- The pin on which one cylinder of a robot's leg hangs and rocks. On site it must come out by hand, without a press.
- Datum: middle of the joint, on the pin's axis.
- Two ears of the cylinder's head, from 12 to 22 mm on each side. Each holds a dry PTFE-on-bronze bush, bore 10.04 to 10.06 mm, from 11 to 20 mm. At the ears' outer faces the holes open to 13 mm.
- Between them a steel block, 21.7 mm wide, with a 10.02 mm bore.
- Load: up to 3.7 kN across the pin, reversing.
- Motion: about 10° each way in a step, 35° at most.
- Rain and grit, no grease.
- Yearly: 54.

A dry PTFE bush lasts only on a hard, smooth shaft that doesn't rust. I use 420 stainless, turned with stock on the shank, hardened to 50 HRC and ground to 10 mm h6. That slides through bushes and block by hand.

The block loads the middle and the bushes carry the ends. The bending moment is 1,850 N × (15.5 − 5.4) mm = 18.7 N m, which makes 190 MPa on a 10 mm pin, far below what the hardened steel bears.

A head of 14 × 2 mm stops the pin on one side. On the other an E-clip sits in an 8 mm groove, 44.2 mm under the head. The ears measure 44 mm outside, so the pin has 0.2 mm of end play. The groove lies outside the ears, where nothing bends it.

Under the head, a relief 1 mm long gives the grinding wheel room to run out.

CAD program (build123d, mm):

```python
"""Hip pin. The origin is on its axis, under the head and 22.1 mm from the middle of the joint; the shank runs toward -z."""

from build123d import *

EAR_T = 10
HEAD_GAP = 24
HIP_PIN_D = 10
EARS_OUT, HIP_PIN_HEAD, HIP_PIN_PLAY, HIP_CLIP = HEAD_GAP / 2 + EAR_T, (14, 2), 0.2, (8, 16, 1)  # DIN 6799: groove, outside, thickness


def outline(corners):
    """A face through corners (x, y) or (x, y, r): r > 0 rounds the corner, r < 0 chamfers it."""
    points = []
    for k, (x, y, *r) in enumerate(corners):
        here = Vector(x, y)
        if r and r[0] < 0:
            points += [here - (Vector(*corners[n % len(corners)][:2]) - here).normalized() * r[0] for n in (k - 1, k + 1)]
        else:
            points.append(here)
    face = Face(Wire.make_polygon(points))
    for x, y, *r in corners:
        if r and r[0] > 0:
            face = face.fillet_2d(r[0], [face.vertices().sort_by_distance((x, y, 0))[0]])
    return face if face.normal_at().Z > 0 else -face


def half_section(rows):
    """The half section of a turned piece, from rows (diameter, z) or (diameter, z, r)."""
    return Plane.XZ * outline([(d / 2, *rest) for d, *rest in rows])


HIP_GROOVE = 2 * EARS_OUT + HIP_PIN_PLAY
HIP_GROOVE_END = HIP_GROOVE + HIP_CLIP[2] + 0.05
HIP_PIN = [(0, HIP_PIN_HEAD[1]), (*HIP_PIN_HEAD, -0.5), (HIP_PIN_HEAD[0], 0), (HIP_PIN_D - 0.4, 0), (HIP_PIN_D - 0.4, -1), (HIP_PIN_D, -1), (HIP_PIN_D, -HIP_GROOVE),
           (HIP_CLIP[0], -HIP_GROOVE), (HIP_CLIP[0], -HIP_GROOVE_END), (HIP_PIN_D, -HIP_GROOVE_END), (HIP_PIN_D, -HIP_GROOVE - 3.5, -0.7), (0, -HIP_GROOVE - 3.5)]
rows = HIP_PIN

with BuildPart() as piece:
    revolve(half_section(rows), Axis.Z)

result = piece.part
```
